Spray and wash water must stay out of a motor controller's housing, at the joint between its aluminium cover and the aluminium mount below. The cover's flange is 54 by 112 mm with an opening of about 49 by 87 mm, which grows to 101 mm long over its middle 17 mm. The mount's opening is about 48 by 107 mm, so its rim is only 2.5 mm wide in places. Four M3 screws pull the two together, at 15.5 mm across and 51 mm along from the centre, to a gap of 1.0 mm. No metal stop sets this gap; medium threadlocker keeps the screws from turning. On one long side two lead openings, each 16 mm wide, interrupt the mount's rim; they get sealant of their own. The cover is a heat sink and runs hot. It comes off for repairs. Yearly need: 8,000.

A flat gasket suits two flat faces, and a steel-rule die cuts it from sheet in one stroke. Silicone stands the heat of the cover and stays soft in the cold.

The sheet is 1.2 mm thick. In the 1.0 mm gap it is squeezed by 0.2 mm, or 17%, which a soft sheet gives without much force from four small screws. As no stop ends the squeeze, screws tightened to their usual torque would crush the sheet. Each is therefore turned until its head and the flange just lie snug, and then 0.4 of a turn more, which at the M3 pitch of 0.5 mm is 0.2 mm. The threadlocker holds it there.

The outline follows the flange, 54 by 112 mm with 4 mm corners, so it uses all of the mount's narrow rim that the flange covers. The window is 47.6 by 88 mm. That leaves strips of 3.2 mm along the sides and 12 mm at the ends, where the four 3.4 mm screw holes lie inside the band. The screws also hold the gasket in place during assembly.

The model, in CadQuery:

```python
"""Controller gasket."""

import cadquery as cq

CLEAR = {3: 3.4, 4: 4.5, 5: 5.5}
MOUNT_W = 57
ESC_BOX = (54, 92)
ESC_SCREWS = [(x, y) for x in (-15.5, 15.5) for y in (-51, 51)]

GASKET = (ESC_BOX[0] / 2, MOUNT_W - 1), (ESC_BOX[0] / 2 - 3.2, ESC_BOX[1] / 2 - 2)
GASKET_T = 1.2

(x, y), (u, v) = GASKET
opening = cq.Workplane("XY").rect(2 * u, 2 * v).extrude(GASKET_T).edges("|Z").fillet(3)

gasket = (
    cq.Workplane("XY")
    .rect(2 * x, 2 * y)
    .extrude(GASKET_T)
    .edges("|Z")
    .fillet(4)
    .cut(opening)
)
screws = cq.Workplane("XY").pushPoints(ESC_SCREWS).circle(CLEAR[3] / 2).extrude(GASKET_T)

result = gasket.cut(screws)
```
